Design the front of a small stabilised camera on a drone. It carries the camera module and a glass window, and closes the case behind it. Datum: the lens axis and the case's front plane.

The case is 59 mm wide and 52 high with 4 mm corners, and takes 2.2 mm tapping screws 25 mm to each side and 21.5 mm up and down. On the right, seen from the front, a round boss for the tilt motor stands on the case's side, at the height of the lens axis. It is 39 mm across and reaches 4.5 mm ahead of the front plane. The module bears on the same plane from behind. Its lens is 26 mm across and reaches 36 mm forward, and it has M2 threads at two opposite corners, top right and bottom left seen from the front, 11.5 mm out each way. The window is a glass dome 40 mm across. A 30 g hood with a 44 mm bore pushes on from the front.

Weight counts, since motors must balance the camera. It works outdoors, and 60 are needed a year.

Sixty a year and a need for low weight make this a PA12 print.

A 3 mm plate, 58.4 x 52 mm, closes the case, with four clearance holes for the case screws. It is 0.3 mm narrower than the case on each side, to pass the motor's boss. From it a barrel runs forward to 39 mm, 44.4 mm outside. At 44 mm, the same as the hood's bore, the fit would be left to chance: a print can come out 0.2 mm large or small, so the hood might jam, or slip off in flight. At 44.4 mm even the smallest print is 0.2 mm larger than the bore, and each one is sanded until the hood pushes on firmly. Inside, it is bored to 39 mm, which leaves a 2.5 mm wall after sanding.

The last 2 mm open to 40.2 mm and form a seat for the glass. The seat's floor is at 37 mm, so the lens stops 1 mm short of it, and the dome curves away in front.

The module hangs on the plate, with its lens through a 26.4 mm hole. Lens and window are therefore lined up by one piece, and the case's tolerances don't matter. The two module screws lie inside the wide barrel. They are tightened from the front before the glass is glued in.

The part in build123d (millimetres):

```python
"""Camera front. The lens looks along -y, with its axis at x = -16.5, z = 0. The case's front plane is y = -15, and the barrel's reach counts from y = 0."""

from build123d import *

CLEAR = {2: 2.4, 2.5: 2.9, 3: 3.4, 4: 4.5, 6: 6.6}
PRINT_PLAY = 0.3
CASE, CASE_X, CASE_R = (59, 52), -16.5, 4
CASE_FACE = 15
FRONT_T, BARREL, GLASS = 3, (44, 54), (40, 9)  # barrel: diameter once sanded, reach; glass: diameter, rise
SANDING = 0.4  # extra on the barrel's diameter; each print is sanded to fit the hood
CASE_BOLTS = [(x, z) for x in (-25, 25) for z in (-21.5, 21.5)]
MODULE_LENS = (26, 36)
MODULE_BOLTS = [(-11.5, -11.5), (11.5, 11.5)]
CUT = Mode.SUBTRACT
UP = (Align.CENTER, Align.CENTER, Align.MIN)


def rods(d, z0, z1, at=((0, 0),), plane=Plane.XY, mode=Mode.ADD):
    """Round bosses, from z0 to z1 above a plane."""
    with Locations(*[plane.location * Pos(x, y, z0) for x, y in at]):
        Cylinder(d / 2, z1 - z0, align=UP, mode=mode)


def holes(d, z0, z1, at=((0, 0),), plane=Plane.XY):
    rods(d, z0, z1, at, plane, CUT)


LENS_AXIS = Plane((CASE_X, 0, 0), x_dir=(1, 0, 0), z_dir=(0, -1, 0))  # its z runs forward

d, reach = BARREL
with BuildPart() as front:
    with BuildSketch(LENS_AXIS.offset(CASE_FACE)):
        RectangleRounded(CASE[0] - 2 * PRINT_PLAY, CASE[1], CASE_R)
    extrude(amount=FRONT_T)
    rods(d + SANDING, CASE_FACE, reach, plane=LENS_AXIS)
    holes(d - 5, CASE_FACE + FRONT_T, reach, plane=LENS_AXIS)
    holes(GLASS[0] + 0.2, reach - 2, reach, plane=LENS_AXIS)
    holes(MODULE_LENS[0] + 0.4, CASE_FACE, reach, plane=LENS_AXIS)
    holes(CLEAR[2], CASE_FACE, CASE_FACE + FRONT_T, CASE_BOLTS + MODULE_BOLTS, LENS_AXIS)

result = front.part
```
